Cartons of up to 20 kg roll along a conveyor at 0.3 m/s and must halt against a flat face, always at the same place, for a robot to pick them. The face lies 55 mm before the first roller's axis; the rollers are 50 mm in diameter with their tops 745 mm above the floor. The side rails' inner faces are 494 mm apart, their tops are at 772 mm, and each has two holes for M6 screws at heights of 660 and 725 mm, 17 mm inside the stopping face. The rails end level with that face; at 632 mm each has a foot turned inward, whose bend reaches up to 638 mm. Cartons slide along the left rail, so nothing may stand out from it above the rollers. The drive can keep pushing with 100 N. The space beyond the stop is free; hands come near it. 150 are needed a year.

A 20 kg carton at 0.3 m/s brings 0.9 J, and the drive then leans on the stop with 100 N. A 3 mm S235 sheet takes both, and laser and press brake make it in one piece with its fixings.

The plate is 481 mm wide, for 493 mm over its side flanges in the 494 mm between the rails. A plate 1 mm wider leaves no play: some 0.08 mm of powder on each side already makes the stop 0.16 mm too wide, before any error of bending. At 481 mm, 0.84 mm is left for that error, and the screws close the gap. Its top is at 780 mm, 35 mm above the rollers, so even a low carton meets it squarely. A flange at the top, 26 mm deep with its bend, turns away from the cartons; it stiffens the edge that is hit and leaves no bare edge upward.

Two side flanges lie against the rails, each with two 6.6 mm holes. They begin at 640 mm, 2 mm above the bends of the rails' feet, and end at 742 mm, 3 mm below the roller tops, because a carton sliding along the rail would otherwise catch on them. Below, the plate runs on as an apron to 440 mm. Edges are broken by 0.3 mm before powder coating. That doesn't blunt the free corners of the top flange and of the apron, where hands can catch on them, so these are rounded by 5 mm.

CAD program (CadQuery, mm):

```python
"""End stop. y is the height above the floor, x runs across the conveyor from its middle, and cartons meet the face at z = 3."""

import cadquery as cq

CLEARANCE = {3: 3.4, 4: 4.5, 5: 5.5, 6: 6.6, 8: 9, 10: 11, 12: 13.5}
EDGE_BREAK = 0.3  # on cut edges that a hand meets; sheets too large for the tumbler are brushed by hand
BELT_W = 500
BELT_LOW = 632
CHANNEL_T = 3
ROLLER_D = 50
ROLLER_Z = 720
STOP_LOW, STOP_TOP, STOP_FLANGE, STOP_BOLTS = 440, 780, 20, (660, 725)
STOP_PLAY, STOP_CORNER = 0.5, 5  # room at each rail for powder and errors of bending; radius of the corners that a hand meets

INSIDE_W = BELT_W - 2 * CHANNEL_T
STOP_BOLT_IN = 2 * CHANNEL_T + 11

bend = 2 * CHANNEL_T
half, low, top = INSIDE_W / 2 - STOP_PLAY - bend, BELT_LOW + bend + 2, ROLLER_Z + ROLLER_D / 2 - 3


def fold(workplane, x, z, up, width):
    """A bend from the edge at x, with its outside at z, and a short straight piece at both its ends."""
    return (
        workplane.moveTo(x - EDGE_BREAK, z)
        .lineTo(x, z)
        .tangentArcPoint((x + bend, z + up * bend), relative=False)
        .lineTo(x + bend, z + up * (bend + EDGE_BREAK))
        .lineTo(x + CHANNEL_T, z + up * (bend + EDGE_BREAK))
        .lineTo(x + CHANNEL_T, z + up * bend)
        .tangentArcPoint((x, z + up * CHANNEL_T), relative=False)
        .lineTo(x - EDGE_BREAK, z + up * CHANNEL_T)
        .close()
        .extrude(width)
    )


face = (
    cq.Workplane("XY", origin=(0, STOP_LOW, 0))
    .box(2 * half, STOP_TOP - bend - STOP_LOW, CHANNEL_T, centered=(True, False, False))
    .edges("|Z and <Y")
    .fillet(STOP_CORNER)
    .faces("|Z")
    .edges()
    .chamfer(EDGE_BREAK)
)

flange = (
    cq.Workplane("XY", origin=(0, STOP_TOP - CHANNEL_T, -CHANNEL_T - STOP_FLANGE))
    .box(2 * half, CHANNEL_T, STOP_FLANGE, centered=(True, False, False))
    .edges("|Y and <Z")
    .fillet(STOP_CORNER)
    .faces("|Y")
    .edges()
    .chamfer(EDGE_BREAK)
    .union(fold(cq.Workplane("YZ", origin=(-half, 0, 0)), STOP_TOP - bend, CHANNEL_T, -1, 2 * half))
)

bolts = (
    cq.Workplane("YZ", origin=(half, 0, 0))
    .pushPoints([(y, STOP_BOLT_IN + CHANNEL_T) for y in STOP_BOLTS])
    .circle(CLEARANCE[6] / 2)
    .extrude(2 * bend)
)

right = (
    cq.Workplane("XY", origin=(half + CHANNEL_T, low, bend))
    .box(CHANNEL_T, top - low, 20, centered=False)
    .faces("|X")
    .edges()
    .chamfer(EDGE_BREAK)
    .cut(bolts)
    .union(fold(cq.Workplane("XZ", origin=(0, top, 0)), half, 0, 1, top - low))
)
left = right.mirror("YZ")

result = face.union(right).union(left).union(flange)
```
